This part guides and holds a quadcopter's battery, which owners swap by hand, hundreds of times.

Origin: floor level, midway between the rotors; y to the tail, z up. The soft pouch, 38 x 20 x 7 mm (20.5 x 7.7 swollen), slides in from the tail to y -11.5 to 26.5, underside at z 14.3. Ahead of it goes a foam pad, 2 mm when squeezed, pushing with 3 N. The circuit board above is at z 22.3, its film at 22.1.

The shell carries you at z 13.3: at y -14, x ±8.3, and at y 17.3, |x| 7 to 12. Buttresses stand ahead at y -14.65. Posts 3.3 mm across stand at x ±13, y ±8.5. Inside, the shell is 22.3 mm wide at z 14.4 and 24 mm at z 22, wider at the posts. From y 22 its floor has a notch 13 mm wide, down to z 10.35. Below you lies the video recorder: its card socket reaches z 13.1 as far as y 9, its chip z 12.4 as far as y 14.8.

Hold the 9.6 g cell in a 300 g knock; release under one thumb.

A pouch cell hates edges, so the tray is a smooth channel, 20.8 mm wide, with flared ends and a ramp at the tail. The floor is 1 mm and the sides 0.7 mm; the rounded lower edges follow the narrowing shell. A bulkhead at y -13.5 backs the pad. Two ears ahead of the rear posts stop the tray sliding aft, and its rim lies 0.15 mm under the board, which traps it without screws.

The latch is a tongue of the floor, 12 mm wide, with a square hook 3 mm high behind the cell and a 30 degree ramp for the incoming cell and the thumb. From root to hook it is 15.5 mm, and its travel is 3 mm. The knock asks 28 N and the pad adds 3 N, 31 N in all. In PA6, at 1.2 GPa, a tongue as thick as the floor would ask only 3 x 1,200 x 1 x 3 / 15.5³ = 2.9 N of the thumb, but I estimate that its hook would hold 11 N. That is 20 N short, and a hard fall on the tail might free the cell.

So the tray is POM, at 2.7 GPa, with the tongue 1.2 mm thick, the extra 0.2 mm below. That is 2.7 / 1.2 x 1.2³ = 3.9 times as stiff: 43 N, less about a fifth for the longer lever and a rounded hook, leaves some 34 N by the same estimate, 3 N over the need. The thumb needs 3.9 x 2.9 = 11 N, and POM takes the strain, 3 x 1.2 x 3 / (2 x 15.5²) = 2.2%, repeatedly. The extra thickness starts 1 mm ahead of the root, so that the thinner floor doesn't take the sharpest bend; the card socket ends 1 mm short of it. Ordinary glue hardly holds on POM, so the pad is stuck to the bulkhead with an adhesive film made for low-energy plastics. The notch stops the tongue 2.75 mm down at the shell's end, near y 25; the hook, further out, has by then gone over 3 mm. The ears would give way under such a load at 0.9 mm, so they are 1.6 mm thick. The hook's top edge toward the cell would scrape the pouch at every swap if it were sharp: it has a 0.3 mm radius.

The part in FreeCAD (millimetres):

```python
"""Cell tray."""

import math
import FreeCAD as App
import Part
from FreeCAD import Vector

WALL = 1
SEAM_Z = 22.3
CELL, CELL_FRONT_Y, CELL_Z, BAY_PLAY = (20, 38, 7), -11.5, 14.3, 0.4
CELL_END_Y = CELL_FRONT_Y + CELL[1]
PAD = (19, 6.5, 3)
PAD_SQUEEZE = 1
TRAY_FLOOR, TRAY_SIDE, TRAY_CORNER_R, TRAY_PLAY = 1, 0.7, 0.9, 0.15
TRAY_Z, TRAY_TOP_Z, TRAY_HALF = CELL_Z - TRAY_FLOOR, SEAM_Z - TRAY_PLAY, CELL[0] / 2 + BAY_PLAY
TRAY_END_Y, TRAY_END_SLANT, TRAY_LIP_Y, TRAY_DRAFT = 18.2, 0.9, 22.2, 0.6
TRAY_EAR = 1.6
BULKHEAD_Y = CELL_FRONT_Y + PAD_SQUEEZE - PAD[2]
LATCH_ROOT_Y = 11
LATCH_WIDTH = 12
LATCH_GAP = 1
LATCH_HOOK = 3
LATCH_RAMP = 30
LATCH_THICKNESS = 1.2  # in POM; 11 N press it down, and it holds the cell against some 34 N
LATCH_EDGE_R = 0.3
LATCH_TIP_Y = CELL_END_Y + TRAY_FLOOR + LATCH_HOOK / math.tan(math.radians(LATCH_RAMP))
BOARD_POST = (13, 8.5)
BOARD_POST_D = 3.3


def outline(points, z):
    """A closed polygon at the height z."""
    return Part.makePolygon([Vector(x, y, z) for x, y in points + points[:1]])


def prism(points, half):
    """A profile of (y, z) points, extruded to half on each side of the middle."""
    wire = Part.makePolygon([Vector(-half, y, z) for y, z in points + points[:1]])
    return Part.Face(wire).extrude(Vector(2 * half, 0, 0))


def drafted_block(x0, x1, y0, y1, z, to, draft):
    """A block that has these sizes at z and narrows by the draft toward the height `to`."""
    less = abs(to - z) * math.tan(math.radians(draft))
    sections = []
    for height, s in ((z, 0), (to, less)):
        sections.append(outline([(x0 + s, y0 + s), (x1 - s, y0 + s), (x1 - s, y1 - s), (x0 + s, y1 - s)], height))
    return Part.makeLoft(sections, True, True)


def trough(half, front, end, z, corner):
    """The tray's section from the height z to its rim: half wide at the bottom, where its long edges are rounded."""
    lean = (TRAY_TOP_Z - z) * math.tan(math.radians(TRAY_DRAFT))
    block = drafted_block(-half - lean, half + lean, front - lean, end + lean, TRAY_TOP_Z, z, TRAY_DRAFT)
    edges = [e for e in block.Edges if abs(e.CenterOfMass.z - z) < 0.001 and abs(e.CenterOfMass.x) > 1]
    return block.makeFillet(corner, edges)


def make_cell_tray():
    """A smooth channel with a bulkhead, at the craft's coordinates. A tongue of its floor latches behind the cell, and is pressed down to let it go."""
    hook_z, low_z, land_y = CELL_Z + LATCH_HOOK, CELL_Z - LATCH_THICKNESS, CELL_END_Y + TRAY_FLOOR
    tray = trough(TRAY_HALF + TRAY_SIDE, BULKHEAD_Y - WALL, TRAY_END_Y, TRAY_Z, TRAY_CORNER_R + TRAY_FLOOR)
    y = BOARD_POST[1] - BOARD_POST_D / 2 - TRAY_PLAY / 2  # an ear ahead of each rear post keeps the tray from sliding back
    ears = drafted_block(-BOARD_POST[0] - 0.3, BOARD_POST[0] + 0.3, y - TRAY_EAR, y, TRAY_TOP_Z, TRAY_TOP_Z - 2.5, 3)
    tray = tray.fuse(ears).removeSplitter()
    tray = tray.cut(trough(TRAY_HALF, BULKHEAD_Y, TRAY_LIP_Y, CELL_Z, TRAY_CORNER_R))

    sections = []
    for z, back, more in ((CELL_Z, 0, 0), (TRAY_TOP_Z, TRAY_END_SLANT, 0.2)):  # the ends of the sides slant, and have a lead-in
        end = TRAY_END_Y - back
        side = [(TRAY_HALF - 1.1 + more, end - 4.5), (TRAY_HALF + 0.25 + more, end), (TRAY_HALF + 2, end), (TRAY_HALF + 2, end + 3)]
        sections.append(outline(side + [(-x, y) for x, y in side[::-1]], z))
    tray = tray.cut(Part.makeLoft(sections, True, True))

    # the floor runs on toward the tail as a ramp
    ramp = prism([(TRAY_END_Y - 0.5, TRAY_Z), (TRAY_LIP_Y, TRAY_Z), (TRAY_LIP_Y, TRAY_Z + 0.5), (TRAY_LIP_Y - 1.5, CELL_Z), (TRAY_END_Y - 0.5, CELL_Z)],
                 TRAY_HALF - TRAY_CORNER_R - 0.3)
    tray = tray.fuse(ramp).removeSplitter()
    slot_width = LATCH_WIDTH + 2 * LATCH_GAP
    tray = tray.cut(Part.makeBox(slot_width, 20, 3, Vector(-slot_width / 2, LATCH_ROOT_Y, TRAY_Z - 1)))

    # the latch: a square face toward the cell, and a ramp for its nose and for the thumb
    latch = prism([(LATCH_ROOT_Y - 1, TRAY_Z), (LATCH_ROOT_Y, low_z), (land_y, low_z), (land_y + 0.05, hook_z - WALL), (LATCH_TIP_Y - 0.2, TRAY_Z), (LATCH_TIP_Y, TRAY_Z), (LATCH_TIP_Y, CELL_Z),
                   (land_y, hook_z), (CELL_END_Y + 0.02, hook_z), (CELL_END_Y, CELL_Z), (LATCH_ROOT_Y, CELL_Z)], LATCH_WIDTH / 2)
    edge = Vector(0, CELL_END_Y + 0.02, hook_z)  # the edge that the pouch slides over
    latch = latch.makeFillet(LATCH_EDGE_R, [e for e in latch.Edges if e.CenterOfMass.distanceToPoint(edge) < 0.001])
    return tray.fuse(latch).removeSplitter()


result = make_cell_tray()
Part.show(result)
```
